- Closes a carrier robot's hull and forms the base of its load deck.
- Datum: the hull's middle, x across and y forward.
- Hull flange: cross-shaped, out to x ±508 for y within ±180, and to x ±250 up to y ±595. M8 threads, mirrored into four quarters, at (232, 520), (232, 350), (232, 165), (385, 162) and (491, 80).
- Deck tubes, 40 mm square, stand on it along x ±455 and y ±570. The two at x ±455 are 1100 mm long and butt against the two at y ±570. They bring in 500 kg, spread along the two at x ±455.
- Side panels stand at x ±508, from y ±181 outward.
- A 150 x 100 mm circuit board below, centred at (0, 483), must be reachable without taking the lid off. Its cover is 250 x 124 mm, with M6 screws at (±112, 483 ±35).
- Rain, mud; 25 a year.

The hull is a cross, but the deck tubes stand outside it over the wheels. So the lid is a full rectangle, 1014 x 1190 mm, 1 mm clear of the side panels.

Beside the hull's narrow parts it overhangs by 205 mm to the tube's middle. The payload gives 2.23 N per mm of tube, so a 6 mm plate alone sees 2.23 x 205 / 6 = 76 MPa at rest. A 3 mm plate would see about 305 MPa and yield. The tubes add the stiffness for bumps.

It is laser cut from 5052-H32, which welds well to the tubes. Twenty 9 mm holes take the hull's screws. A 200 x 104 mm window opens over the circuit board, and the plate is thick enough to tap the cover's four M6 threads directly.

The four tubes close a frame on the lid. Without a drain, rain could stand 870 x 1100 x 40 mm in it, or 38 litres, over the hull's screws and the board's cover. So the frame's corners have four 16 mm holes at (±420, ±535), which let the water out over the wheels, clear of the hull. They leave 7 mm to the tubes for the welds.

The part in FreeCAD (millimetres):

```python
"""Lid."""

import FreeCAD as App
import Part
from FreeCAD import Vector

CLEAR = {3: 3.4, 4: 4.5, 5: 5.5, 6: 6.6, 8: 9, 10: 11, 12: 13, 20: 20.5, 32: 32.5}
TUB_Y = 595
LID_SCREWS = [(232, 520), (232, 350), (232, 165), (385, 162), (491, 80)]  # one quarter
LID_T, LID_X = 6, 507
SERVICE_Y = 483
SERVICE_WINDOW = (200, 104)
SERVICE_SCREW_AT = (112, 35)
DRAIN_D, DRAIN_AT = 16, (420, 535)  # in the corners of the deck tubes' frame, outside the hull


def fours(points):
    return [(sx * x, sy * y) for x, y in points for sy in (1, -1) for sx in (1, -1)]


def holes(d, points, y0=0):
    return [Part.makeCylinder(d / 2, LID_T, Vector(x, y0 + y, 0)) for x, y in points]


def rounded_plate(width, height, radius, y0=0):
    box = Part.makeBox(width, height, LID_T, Vector(-width / 2, y0 - height / 2, 0))
    corners = [e for e in box.Edges if e.BoundBox.ZLength > LID_T / 2]
    return box.makeFillet(radius, corners)


SERVICE_SCREWS = fours([SERVICE_SCREW_AT])

lid = rounded_plate(2 * LID_X, 2 * TUB_Y, 6)
cuts = holes(CLEAR[8], fours(LID_SCREWS))
cuts += holes(DRAIN_D, fours([DRAIN_AT]))
cuts.append(rounded_plate(*SERVICE_WINDOW, 6, y0=SERVICE_Y))
cuts += holes(6, SERVICE_SCREWS, y0=SERVICE_Y)

result = lid.cut(cuts)
Part.show(result)
```
